A servo bracket is clamped to the neck of a certified powder extinguisher, and this piece is the clamp's other half. The extinguisher may not be drilled or marked. Datum: the bottle's axis and the plane where the halves meet.

The neck is 30 mm in diameter, with 11.5 mm free between the bottle's shoulder and the valve block. The bracket is PA12 and brings two M3 x 12 screws, 22 mm either side of the axis; their heads seat 5.5 mm behind the parting plane, so they reach 6.5 mm past it. There is no room for loose nuts in gloved hands.

The servo pushes along the neck with 39 N in use and about 130 N if it stalls. Powder and rain get everywhere. 120 a year.

The profile is the same all the way through, so I laser cut it from 10 mm 6061-T6 plate. That fits the 11.5 mm of free neck. The two holes are then drilled and tapped M3, which does away with nuts.

It is a half ring with a 4 mm wall round the 30 mm neck, and a lug at each end. The face stops 0.3 mm short of the parting plane, so the screws pull on the neck before the halves can meet.

The lugs end 7 mm from the plane. The screws get about 6 mm of thread and stay 0.5 mm below the surface.

The bracket's PA12 sets how hard the screws may pull. Under a 5.5 mm head on a 3.4 mm hole, 1 kN would press with 68 MPa, and PA12 yields at some 45 MPa. So the screws are tightened to 0.18 N m, about 300 N each, which makes 20 MPa.

At 300 N per screw, both halves press with 600 N. With friction of 0.15 they hold some 180 N along the neck, against 130 N from a stalled servo. PA12 creeps, and below about 220 N per screw a stalled servo can shift the bracket. Cured thread locker would hide that loss from a torque wrench, so the screws first go in dry. After a day, and at every refill, they are backed out, cleaned, given fresh thread locker and tightened to 0.18 N m again.

The part in FreeCAD (millimetres):

```python
"""Neck cap."""

import math

import FreeCAD as App
import Part
from FreeCAD import Vector

SPLIT = 0.6
NECK_D = 30
NECK_X = 126
NECK_END = 136
NECK_WALL = 4
NECK_BOLT = 22
NECK_LUG = 7


def neck_half():
    """Half a collar on the bottle's neck, on the side of +y."""
    def at(y, z):
        return Vector(NECK_X, y, z)

    def line(a, b):
        return Part.LineSegment(a, b).toShape()

    def arc(a, b, c):
        return Part.Arc(a, b, c).toShape()

    y0 = SPLIT / 2
    r_in = NECK_D / 2
    r_out = r_in + NECK_WALL
    z_in = math.sqrt(r_in**2 - y0**2)
    z_out = math.sqrt(r_out**2 - NECK_LUG**2)  # where the collar meets the lugs
    z_end = NECK_BOLT + 4.5
    r = 1  # lug corners
    m = r * math.sqrt(0.5)

    edges = [
        line(at(y0, z_in), at(y0, z_end)),
        line(at(y0, z_end), at(NECK_LUG - r, z_end)),
        arc(at(NECK_LUG - r, z_end), at(NECK_LUG - r + m, z_end - r + m), at(NECK_LUG, z_end - r)),
        line(at(NECK_LUG, z_end - r), at(NECK_LUG, z_out)),
        arc(at(NECK_LUG, z_out), at(r_out, 0), at(NECK_LUG, -z_out)),
        line(at(NECK_LUG, -z_out), at(NECK_LUG, -z_end + r)),
        arc(at(NECK_LUG, -z_end + r), at(NECK_LUG - r + m, -z_end + r - m), at(NECK_LUG - r, -z_end)),
        line(at(NECK_LUG - r, -z_end), at(y0, -z_end)),
        line(at(y0, -z_end), at(y0, -z_in)),
        arc(at(y0, -z_in), at(r_in, 0), at(y0, z_in)),
    ]
    return Part.Face(Part.Wire(edges)).extrude(Vector(NECK_END - NECK_X, 0, 0))


NECK_BOLTS = [((NECK_X + NECK_END) / 2, z) for z in (-NECK_BOLT, NECK_BOLT)]

cap = neck_half()
for x, z in NECK_BOLTS:
    cap = cap.cut(Part.makeCylinder(3 / 2, NECK_LUG, Vector(x, NECK_LUG, z), Vector(0, -1, 0)))

result = cap
Part.show(result)
```
